This part hangs a wheel's gearmotor under the side rail of a 4.5 kg indoor robot. Take the shaft's axis and the rail's outer face as datums. The rail's flat underside lies 34 mm above the axis and is 30 mm wide; 15 mm in from the outer face it has an 8 mm hole with threads for four M3 screws on the diagonals of a 16 mm circle. The gearbox is 37 mm across, centred 7 mm above the shaft, with six M3 threads on a 31 mm circle about that centre and a 12 mm boss round the shaft. Nothing but screw heads may stand outside the rail's outer face. The wheel, 106 mm across and centred 29.5 mm outside that face, brings 23 N upward and 18 N sideways at the floor. 400 a year.

Sideways scrub governs: 18 N x 86 mm plus 23 N x 39 mm gives 2.4 N m at the first pair of flange screws. Their holes leave 21.2 mm of width, 2 mm thick (14.1 mm³), so the stress is 170 MPa. S235 steel yields at 235; 1.5 mm would see 300 MPa.

So the bracket is 2 mm steel, laser-cut, bent once and zinc-plated. The upright leg is flush with the rail's outer face and widens into a disc of 40 mm, which backs the whole 37 mm gearbox. Four of the gearbox's six threads are used, leaving out the two in line with the shaft. The boss passes a 12.5 mm hole.

The flange runs 29 mm inward under the rail. Its lower face is 6.5 mm above the gearbox, so the 3 mm heads of its screws fit between, but the flange has to be screwed on before the motor. The bracket is symmetrical, so one part serves all four wheels.

CAD program (CadQuery, mm):

```python
"""Motor bracket.

The origin is on the shaft's axis, in the gearbox's face, 2 mm inside the rail's outer face; y points up and z outward along the shaft.
"""

import math
import cadquery as cq

TUBE = 30
AXLE_Z = 53
RAIL_Z = 102
ROSE_BORE = 8
ROSE_R = 8
CLEAR = 3.4  # clearance hole for M3
HALF = TUBE / 2
RAIL_BOTTOM = RAIL_Z - HALF
SHEET = 2
BEND_R = 2
MOTOR_OFFSET = 7
MOTOR_RING = 31
BOSS_HOLE = 12.5
MOTOR_HOLES = [(MOTOR_RING / 2 * math.cos(math.radians(a)), MOTOR_OFFSET + MOTOR_RING / 2 * math.sin(math.radians(a))) for a in range(30, 360, 60)]
MOTOR_SCREWS = [p for p in MOTOR_HOLES if abs(p[0]) > 1]
BRACKET_W = 28
BRACKET_D = 40


def angle(a, b, t, radius, width):
    """Legs a along -y and b along -z, the outer corner at the origin, bent from sheet."""
    return (
        cq.Workplane("YZ")
        .polyline([(0, 0), (-a, 0), (-a, -t), (-t, -t), (-t, -b), (0, -b)])
        .close()
        .extrude(width / 2, both=True)
        .edges(cq.selectors.NearestToPointSelector((0, 0, 0)))
        .fillet(radius + t)
        .edges(cq.selectors.NearestToPointSelector((0, -t, -t)))
        .fillet(radius)
    )


top = RAIL_BOTTOM - AXLE_Z
bracket = angle(top - MOTOR_OFFSET, TUBE - 1, SHEET, BEND_R, BRACKET_W).translate((0, top, SHEET))
bracket = bracket.union(cq.Workplane("XY").center(0, MOTOR_OFFSET).circle(BRACKET_D / 2).extrude(SHEET))
bracket = bracket.cut(cq.Workplane("XY").pushPoints(MOTOR_SCREWS).circle(CLEAR / 2).extrude(SHEET))
bracket = bracket.cut(cq.Workplane("XY").circle(BOSS_HOLE / 2).extrude(SHEET))

rose = (
    cq.Workplane("XZ", origin=(0, top, SHEET - HALF))
    .circle(ROSE_BORE / 2)
    .polarArray(ROSE_R, 45, 360, 4)
    .circle(CLEAR / 2)
    .extrude(SHEET)
)

result = bracket.cut(rose)
```
